At its charging end, a mobile robot needs an upright frame behind the lower cover. It stands on the edge of a 3 mm plinth wall, flush with its outer face; heights below are from that edge, widths from the middle. The edge runs 290 mm to each side; farther out the wall is 30 mm lower, and the gap must stay open for the safety scanners. A hatch with charging contacts closes an opening that must be at least 380 mm wide and 135 mm high, and its M5 screws lie 211 mm out, 15 and 130 mm up. A recessed switch pocket, 130 x 100 mm inside, is centred 310 mm to the right, seen from outside, and 80 mm up. The cover rests on the frame's top at 225 mm, with M5 screws 40 and 250 mm out and 14.5 mm behind the face. Stays from a bulkhead 192 mm behind hold the top 350 mm either side of the middle. Someone may lean on it with 500 N. One per robot, 100 a year.

I make the frame from one 3 mm S235 sheet, as thick as the plinth below, so that the two weld flush. It is laser-cut and folded, 800 mm wide and 225 mm high.

The opening is 400 mm wide and 142 mm high, which leaves a strip only 83 mm high above it. A 500 N push midway between the stays bends that strip with 87.5 N m; flat, it would see about 700 MPa and fold. So the top turns back by 35 mm. This flange alone has 3 x 35² / 6 = 613 mm³, which brings the stress to about 143 MPa, and it is also the shelf that the cover rests on.

Both ends turn back by 35 mm too, and stop 8 mm short of the top so that the folds don't collide. The pocket's window is 130 x 100 mm. All eight screw places are 6.4 mm holes for clinch nuts, since 3 mm is too thin for an M5 thread.

The model, in build123d:

```python
"""Rear end plate."""

from functools import cache
from build123d import *

HALF_DEPTH = 775  # for an 800 x 1200 pallet (EN 13698-1) between the two stops
COVER_T = 1.5
SKIRT_X = 740
SKIRT_R = 110
PLINTH_T = 3
PLINTH_TOP = 135
SKIRT_PLAY = 2  # all round the chassis
PLINTH_X, PLINTH_Y, PLINTH_R = (size - COVER_T - SKIRT_PLAY for size in (SKIRT_X, HALF_DEPTH, SKIRT_R))
FRAME_TOP = 360
END_PLATE_Y, END_PLATE_FLANGE, PORTAL_Y, PORTAL_TOP = 400, 35, 200, 277  # the plate at the robot's other end has the same opening, and the battery slides out through that one
PANEL_Y = 310
POCKET = (130, 100, 27)
POCKET_Z = 215
HATCH_Z = 203
HATCH_SCREWS = [(y, z) for y in (-211, 211) for z in (-53, 62)]
SKIRT_SCREW_X, SKIRT_SCREW_Y = 722, (-250, -40, 40, 250)
CLINCH = {4: 5.4, 5: 6.4, 6: 8.7}  # holes of self-clinching nuts, which every sheet thinner than its screw has
ALONG = {"X": (0, 90, 0), "Y": (-90, 0, 0), "Z": (0, 0, 0)}


def folded(points, t, r):
    """Section of bent sheet: the points run along one face, the metal lies to their left, r is the inside radius."""
    face = [Vector(p) for p in points]
    ways = [(b - a).normalized() for a, b in zip(face, face[1:])]
    left = [Vector(-w.Y, w.X) for w in ways]
    mitres = [left[0], *((a + b) / (1 + a.dot(b)) for a, b in zip(left, left[1:])), left[-1]]
    back = [p + m * t for p, m in zip(face, mitres)]
    outer = [a.cross(b).Z > 0 for a, b in zip(ways, ways[1:])]
    with BuildSketch() as section:
        with BuildLine():
            FilletPolyline(*face, radius=[r + t * o for o in outer])
            FilletPolyline(*back, radius=[r + t * (not o) for o in outer])
            Line(face[0], back[0])
            Line(face[-1], back[-1])
        make_face()
    return section.sketch


def pegs(d, axis, points, length, mode=Mode.ADD):
    """Cylinders along an axis, centred on the points."""
    with Locations(*[Location(p, ALONG[axis]) for p in points]):
        Cylinder(d / 2, length, mode=mode)


def holes(d, axis, points, length):
    pegs(d, axis, points, length, Mode.SUBTRACT)


def end_plate_blank(near):
    """A portal behind the hatch, with a pocket's window on the side `near`; the skirt rests on its top. Its outer face is x = 0."""
    high, deep, corner = FRAME_TOP - PLINTH_TOP, -END_PLATE_FLANGE, PLINTH_T + 5
    with BuildPart() as plate:
        extrude(folded([(deep, -END_PLATE_Y), (0, -END_PLATE_Y), (0, END_PLATE_Y), (deep, END_PLATE_Y)], PLINTH_T, 3), high - corner, dir=(0, 0, 1))
        extrude(Plane.XZ * folded([(0, 0), (0, high), (deep, high)], PLINTH_T, 3), END_PLATE_Y - corner, both=True)
        with BuildSketch(Plane.YZ):
            RectangleRounded(2 * PORTAL_Y, 2 * (PORTAL_TOP - PLINTH_TOP), 5)
            with Locations((near * PANEL_Y, POCKET_Z - PLINTH_TOP)):
                RectangleRounded(*POCKET[:2], 5)
        extrude(amount=-PLINTH_T, mode=Mode.SUBTRACT)
        holes(CLINCH[5], "Z", [(SKIRT_SCREW_X - PLINTH_X, y, high) for y in SKIRT_SCREW_Y], 10)
        holes(CLINCH[5], "X", [(0, y, HATCH_Z + z - PLINTH_TOP) for y, z in HATCH_SCREWS], 10)
    return plate.part


@cache
def make_rear_end_plate():
    """At the charging end; it carries the brake release's pocket."""
    return end_plate_blank(1)


result = make_rear_end_plate()
```
